Under the 2 mm sheet deck of a coil winder we need a member that ties winding head to core table, so that they stay in line under a 30 N wire pull 150 above the deck. Places are x/y: x from the table's centre line, y from the deck's front edge.

Table, from above: M6 screws at −127 and 54, y 30 and 108; 6 mm dowels at 52/60 and −120/70. Head: M8 at −73.5/237.5, −73.5/333.5, −53.5/269.5 and −53.5/305.5; dowels at −51.5/233.5 and −53.5/323.5. Dowels stand 9 out of their parts and pass the deck first.

A 76 × 30 bearing block hangs through at 0/81. Motor posts, M5, hang at ±40, y 142 and 190. M12 × 1.5 cable glands: −110/230, −108/202, −130/330, −116/292. One M4 earth screw: 58/275. Stay within x −180 to 130, y 8 to 348. We build 150 a year.

Two units have to keep their places on a deck too thin to hold them, so I put a flat steel plate beneath it, 215 × 330 × 8. S235 is cheap, laser-cuts at this thickness and takes threads. Zinc plating is enough indoors.

The 8 mm comes from the fixings. A dowel standing 9 out of its part loses 2 in the deck and enters the plate by 7. The M8 bolts get a full diameter of thread, so no nuts are needed below.

Two tight round holes for a pair of dowels would have to match the other part's spacing exactly. I ream only the first. The second is a slot 6.04 wide that points at the first, with 1 mm of room each way: it stops rotation and forgives the pitch. All four seats are milled in one set-up, because head and table are aligned through them.

The window is 84 × 38, 4 mm clear of the bearing block all round.

CAD program (CadQuery, mm):

```python
"""Bed plate.

x counts from the deck's middle, so the table's centre line, the brief's x = 0, lies at x = -50 (RING_X).
y counts from the deck's front edge, as in the brief, and z upward from the plate's underside.
"""

import math
import cadquery as cq

RUNNING_FIT = 0.04
INDEX_CUT = (84, 38)
BED_X, BED_V, BED_T = (-195, 20), (15, 345), 8
GLANDS = {"power": (-160, 230), "encoder": (-158, 202), "length": (-180, 330), "count": (-166, 292)}  # behind the head
GLAND_THREAD = 12
BED_EARTH = (8, 275)
HEAD_X, HEAD_T = -77, 12
HEAD_REAR = 350
BLOCK_SIZE = (45, 125, 36)  # foot block behind the head plate
BLOCK_AT = (HEAD_X - HEAD_T - BLOCK_SIZE[0] / 2, HEAD_REAR - BLOCK_SIZE[1] / 2)
BLOCK_BOLTS = [(-12, -50), (-12, 46), (8, -18), (8, 18)]
DOWEL_D = 6
DOWEL_SLOT_PLAY = 1  # the second dowel of a pair stands in a slot, with this room each way along it and a running fit across
BLOCK_DOWELS = [(10, -54), (8, 36)]
RING_W = 27
RING_X = HEAD_X + RING_W
BASE_SCREWS = [(x, v) for x in (-127, 54) for v in (30, 108)]
BASE_DOWELS = [(52, 60), (-120, 70)]
BED_DOWEL_PAIRS = [[(RING_X + x, v) for x, v in BASE_DOWELS], [(BLOCK_AT[0] + x, BLOCK_AT[1] + v) for x, v in BLOCK_DOWELS]]
INDEX_V = 81
STEPPER_V = 166
STEPPER_POSTS = [(x, STEPPER_V + v) for x in (-40, 40) for v in (-24, 24)]


def bearing_to(a, b):
    return math.degrees(math.atan2(b[1] - a[1], b[0] - a[0]))


def dowel_seats(plate, d, dowels):
    """A reamed hole that places, and a slot that only keeps from turning."""
    first, second = dowels
    width = d + RUNNING_FIT
    return (
        plate.pushPoints([first]).hole(d)
        .pushPoints([second])
        .slot2D(2 * DOWEL_SLOT_PLAY + width, width, bearing_to(first, second))
        .cutThruAll()
    )


def window(long, wide, height, r, centre):
    """An opening with round corners."""
    return cq.Workplane(origin=(*centre, 0)).rect(long, wide).extrude(height).edges("|Z").fillet(r)


bed = (
    cq.Workplane(origin=(sum(BED_X) / 2, sum(BED_V) / 2, 0))
    .rect(BED_X[1] - BED_X[0], BED_V[1] - BED_V[0])
    .extrude(BED_T)
    .edges("|Z").fillet(8)
    .cut(window(*INDEX_CUT, BED_T, 4, (RING_X, INDEX_V)))
)

# Holes that pass through both deck and bed plate.
bed = (
    bed.faces(">Z").workplane(origin=(0, 0, BED_T))
    .pushPoints([(RING_X + x, v) for x, v in BASE_SCREWS]).hole(6)
    .pushPoints([(BLOCK_AT[0] + x, BLOCK_AT[1] + v) for x, v in BLOCK_BOLTS]).hole(8)
    .pushPoints(list(GLANDS.values())).hole(GLAND_THREAD)
)

for dowels in BED_DOWEL_PAIRS:
    bed = dowel_seats(bed, DOWEL_D, dowels)

result = (
    bed.pushPoints([(RING_X + x, v) for x, v in STEPPER_POSTS]).hole(5)
    .pushPoints([BED_EARTH]).hole(4)
)
```
